A linear stage has two open slots in its top, each 24 mm wide and 480 mm long between fixed end stops. Two facing seals must keep each slot shut against dust and dropped screws, yet let a pad through at 40 mm/s. The pad is 12 mm wide and 70 mm long, pointed at both ends, and stands 3 mm above the top surface. Each slot wall has a keyhole groove 4.5 mm below that surface: a 2 mm neck leading to a 3.4 mm round, centred 2.4 mm behind the wall. The carriage passes 11 mm below the surface. Grease is present inside. With four seals in each stage, 600 are needed a year.

One section along the whole length suits extruded rubber, cut to length. NBR stands the grease.

A 3.2 mm bead slides into the round of the groove. The neck is 2.3 mm thick in a 2 mm gap, so it grips. A 1.5 mm leg lies on the slot wall, and from its foot a flap rises to the middle of the slot, thinning from 1.2 to 1.0 mm (1.3 and 1.1 mm measured upright). It rises so that the pad bends it up and aside, away from the carriage. Beside the pad there is 4.5 mm between its flank and the leg for the bent flap.

The flap reaches 0.65 mm past the middle, so two facing tips press on each other by 1.3 mm. Extruded rubber varies by about 0.5 mm either way over such a reach, so two short flaps still press by 0.3 mm; with a reach of only 0.15 mm past the middle, they could leave a gap of 0.7 mm. Two long flaps press by 2.3 mm, which lifts their tips to about 0.5 mm below the top surface. The length is 480.6 mm, which presses each end 0.3 mm against its stop. Rubber cut to length varies by more than that, so each seal is cut long, then trimmed in a jig to within 0.5 mm of this length before it is slid in; at 480.1 mm it still touches both stops. Once it is in the groove, no knife reaches the bead. The lowest point is 8.8 mm below the surface, 2.2 mm above the carriage. Tip wear, and rubbing on whatever lies on the pad, must be tested: beside the pad, this flap stands about 0.5 mm higher than one that reaches only 0.15 mm past the middle.

The model, in OpenSCAD:

```openscad
// Lip: one of the four seals. x = 0 is the middle of its length and y = 0 the middle of its slot.
// z = 0 is the underside of the profile, the stage's long body; its top surface is at z = 75.

$fn = 96;

TRAVEL = 340;
END_ROOM = 75;  // from the profile's end to the pad's middle at the end of travel
LENGTH = TRAVEL + 2 * END_ROOM;
HEIGHT = 75;
SLOT_W = 24;
// groove for a lip
BEAD_D = 3.4;
BEAD_NECK = 2;
BEAD_IN = 2.4;
BEAD_Z = 70.5;
STOP_L = 5;  // a boss of the end block closes each end of each slot
LIP_LEG = 1.5;
LIP_PROUD = 0.5;
LIP_ROOT_Z = 67.5;
LIP_RIDGE_Z = 72.3;
LIP_ROOT_T = 1.3;
LIP_TIP_T = 1.1;
BEAD_PLAY = 0.2;
LIP_REACH = 0.65;  // of the flap past the middle of its slot: two flaps that are each 0.5 short still press by 0.3
LIP_SQUEEZE = 0.3;  // of the neck in its groove, and of each end on its stop
LIP_L = LENGTH - 2 * STOP_L + 2 * LIP_SQUEEZE;  // cut long, then trimmed in a jig to within 0.5 of this
eps = 0.01;

// About the middle of its slot: a leg on the slot's wall with a bead behind it, and a flap that rises to the ridge.
// The pad bends the flap up and aside wherever it stands; it is drawn straight, as extruded
module lip_section() {
    wall = SLOT_W / 2;
    leg = wall - LIP_LEG;
    tip = -LIP_REACH;
    foot = LIP_ROOT_Z - LIP_ROOT_T;
    top = HEIGHT + LIP_PROUD;
    r = 0.6;

    // flap, with its root across the leg
    polygon([
        [tip, LIP_RIDGE_Z - LIP_TIP_T], [leg, foot], [wall, foot],
        [wall, LIP_ROOT_Z], [leg, LIP_ROOT_Z], [tip, LIP_RIDGE_Z]
    ]);

    // leg, rounded at the top
    hull() {
        translate([leg, foot]) square([LIP_LEG, LIP_ROOT_T]);
        for (y = [leg + r, wall - r])
            translate([y, top - r]) circle(r);
    }

    // bead and its neck
    translate([wall + BEAD_IN, BEAD_Z])
        circle((BEAD_D - BEAD_PLAY) / 2);
    translate([wall - eps, BEAD_Z - (BEAD_NECK + LIP_SQUEEZE) / 2])
        square([BEAD_IN + eps, BEAD_NECK + LIP_SQUEEZE]);
}

rotate([90, 0, 90])
    linear_extrude(LIP_L, center = true)
        lip_section();
```
